- Tops the board stack of a caged soccer drone and holds its camera, receiver and video antenna through crashes.
- Datum: the top face of the video transmitter's board, at its middle; x is forward.
- Four steel sleeves, 2.6 mm across, rise on a 20 x 20 mm pattern. Their lock nuts stop 1.8 mm above the datum. The board rests on silicone grommets, far softer than TPU.
- A heat sink 11 mm long, 10 mm wide and 4.5 mm high stands on the board, centred at x = 3. It needs air.
- Camera: 14 mm wide, M2 side threads on an axis at x = 2.5, z = 15, with its tilt set by hand.
- Antenna: a stalk 4.8 mm across, upright at x = -18.5, pushed in from above; its cable leaves below.
- Receiver: 13 x 10 x 3 mm, taped on.
- Propeller discs 76 mm across turn level with the datum, centred at x and y = ±44.5.
- 5,000 a year.

Crashes could snap a stiff antenna mount, so the whole piece is moulded in TPU and bends. Its outer faces have 3 degrees of draft.

The deck is 2 mm thick, so nuts that stop at 1.8 mm push it and the board down by almost 0.2 mm, and the grommets below press it back against the nuts, without play. A bay 12 mm wide, open to the front, leaves 1 mm each side of the heat sink for air.

Two cheeks, 2 mm thick and 14 mm apart at the camera's axis, clamp it by its side screws at the tilt that is set.

Behind, a tail 10 mm wide at its foot leans back 23 degrees. The receiver sticks to it, and it carries the antenna's socket out to x = -18.5, where its wall is almost 9 mm clear of the nearest disc, seen from above. Two webs, 3.6 mm thick at the deck and drafted down to 1.4 mm where their upper edge meets the socket, brace tail and socket to the cheeks, since soft TPU alone would let the antenna wave about. The socket is 8 mm deep with a bore of 4.5 to 4.7 mm, a press on the stalk, and three crush ribs tighten it.

CAD program (build123d, mm):

```python
"""Canopy. A deck on the stack's sleeves, two cheeks for the camera, and a braced tail that carries the receiver and the antenna's socket."""

import math
from build123d import *

M2_CLEAR_D = 2.2
STACK_PITCH = 20  # the 20 x 20 mm M2 board pattern
DRAFT, LEAD_IN = 1.5, 0.4
SLEEVE_D = 2.6
SLEEVE_CLEAR_D = SLEEVE_D + 0.2
CANOPY_T, DECK, DECK_W, EAR_D, CANOPY_DRAFT = 2, 18, 21, 6.6, 3
BAY_X, BAY_W = -5.5, 12  # the deck is open to the front, round the transmitter's heat sink
CAMERA_W = 14
CAMERA_AT = (2.5, 15)
CHEEK_BACK, CHEEK_TOP_R = -5.5, 3.3
TAIL_W, TAIL_FOOT_X, TAIL_LEAN = 10, -DECK / 2, 23
SOCKET_X, SOCKET_Z, SOCKET_D, SOCKET_L = -18.5, 15, 9.4, 8
WEB_FROM, WEB_TO, WEB_T, WEB_HIGH, WEB_LOW = (SOCKET_X, 1), (-3, 7.6), 3.6, 22.5, 5.5  # two webs brace the socket and the tail to the cheeks
STALK_D = 4.8
SOCKET_BORE = (4.5, 4.7)  # at its foot and its mouth, a press on the stalk
CRUSH_RIBS, CRUSH_RIB_D, CRUSH = 3, 1.2, 0.3  # ribs in the socket, and how far the stalk flattens each
ON_BASE = (Align.CENTER, Align.CENTER, Align.MIN)
STACK_HOLES = [(x * STACK_PITCH / 2, y * STACK_PITCH / 2) for x, y in ((1, 1), (-1, 1), (-1, -1), (1, -1))]


def tail_x(z):
    """Where the back of the canopy's tail lies at that height."""
    return TAIL_FOOT_X - z * math.tan(math.radians(TAIL_LEAN))


(pivot_x, pivot_z), lean, clamp_lean = CAMERA_AT, math.tan(math.radians(CANOPY_DRAFT)), math.tan(math.radians(DRAFT))
top, thick = SOCKET_Z + CANOPY_T, CANOPY_T / math.cos(math.radians(TAIL_LEAN))
with BuildPart() as part:
    with BuildSketch() as deck:
        Rectangle(DECK, DECK_W)
        with Locations(STACK_HOLES):
            Circle(EAR_D / 2)
        fillet([v for v in deck.vertices() if min(abs(v.X), abs(v.Y)) < DECK / 2], 1.2)
    extrude(amount=CANOPY_T, taper=CANOPY_DRAFT)
    with BuildSketch():
        with Locations((BAY_X, 0)):
            Rectangle(DECK, BAY_W, align=(Align.MIN, Align.CENTER))
        with Locations(STACK_HOLES):
            Circle(SLEEVE_CLEAR_D / 2)
    extrude(amount=CANOPY_T, taper=-CANOPY_DRAFT, mode=Mode.SUBTRACT)
    with BuildPart(mode=Mode.PRIVATE) as cheek:
        with BuildSketch(Plane.XZ):
            with BuildLine():
                crown = CenterArc(CAMERA_AT, CHEEK_TOP_R, CANOPY_DRAFT, 160)
                Polyline(crown @ 1, (CHEEK_BACK, CANOPY_T), (pivot_x + CHEEK_TOP_R + (pivot_z - CANOPY_T) * lean, CANOPY_T), crown @ 0)
            make_face()
        extrude(amount=DECK, both=True)
        with BuildSketch(Plane.YZ):
            inside, outside = CAMERA_W / 2, CAMERA_W / 2 + CANOPY_T
            Polygon((inside - pivot_z * clamp_lean, 0), (outside + pivot_z * lean, 0), (outside - pivot_z * lean, 2 * pivot_z), (inside + pivot_z * clamp_lean, 2 * pivot_z), align=None)
        extrude(amount=DECK, both=True, mode=Mode.INTERSECT)
        with Locations(Plane.XZ * Location(CAMERA_AT)):
            Cylinder(M2_CLEAR_D / 2, 2 * DECK, mode=Mode.SUBTRACT)
    with BuildPart(mode=Mode.PRIVATE) as web:
        with BuildSketch():
            SlotCenterPoint((Vector(WEB_FROM) + Vector(WEB_TO)) / 2, WEB_TO, WEB_T)
        extrude(amount=WEB_HIGH, taper=CANOPY_DRAFT)
        with BuildSketch(Plane.XZ):
            Polygon((TAIL_FOOT_X, 0), (0, 0), (0, WEB_LOW), (SOCKET_X + STALK_D / 2, WEB_HIGH), (SOCKET_X, WEB_HIGH), (SOCKET_X, SOCKET_Z), (tail_x(SOCKET_Z), SOCKET_Z), align=None)
        extrude(amount=DECK, both=True, mode=Mode.INTERSECT)
    add([cheek.part, cheek.part.mirror(Plane.XZ), web.part, web.part.mirror(Plane.XZ)])
    with BuildPart(mode=Mode.PRIVATE) as tail:
        with BuildSketch(Plane.XZ):
            Polygon((TAIL_FOOT_X, 0), (TAIL_FOOT_X + thick, 0), (tail_x(top) + thick, top), (SOCKET_X, top), (SOCKET_X, SOCKET_Z), (tail_x(SOCKET_Z), SOCKET_Z), align=None)
        extrude(amount=TAIL_W, both=True)
        with BuildSketch(Plane.YZ):
            Trapezoid(TAIL_W, top, 90 - CANOPY_DRAFT, align=(Align.CENTER, Align.MIN))
        extrude(amount=2 * DECK, both=True, mode=Mode.INTERSECT)
    add(tail.part)
    with Locations((SOCKET_X, 0, SOCKET_Z)):
        Cone(SOCKET_D / 2, SOCKET_D / 2 - SOCKET_L * lean, SOCKET_L, align=ON_BASE)
        Cone(SOCKET_BORE[0] / 2, SOCKET_BORE[1] / 2, SOCKET_L, align=ON_BASE, mode=Mode.SUBTRACT)
    chamfer(part.faces().sort_by(Axis.Z)[-1].inner_wires()[0].edges(), LEAD_IN)
    with Locations((SOCKET_X, 0, SOCKET_Z)), PolarLocations((STALK_D + CRUSH_RIB_D) / 2 - CRUSH, CRUSH_RIBS):
        Cylinder(CRUSH_RIB_D / 2, SOCKET_L / 2, align=ON_BASE)
        with Locations((0, 0, SOCKET_L / 2)):
            Cone(CRUSH_RIB_D / 2, CRUSH_RIB_D / 8, SOCKET_L / 3, align=ON_BASE)

result = part.part
```
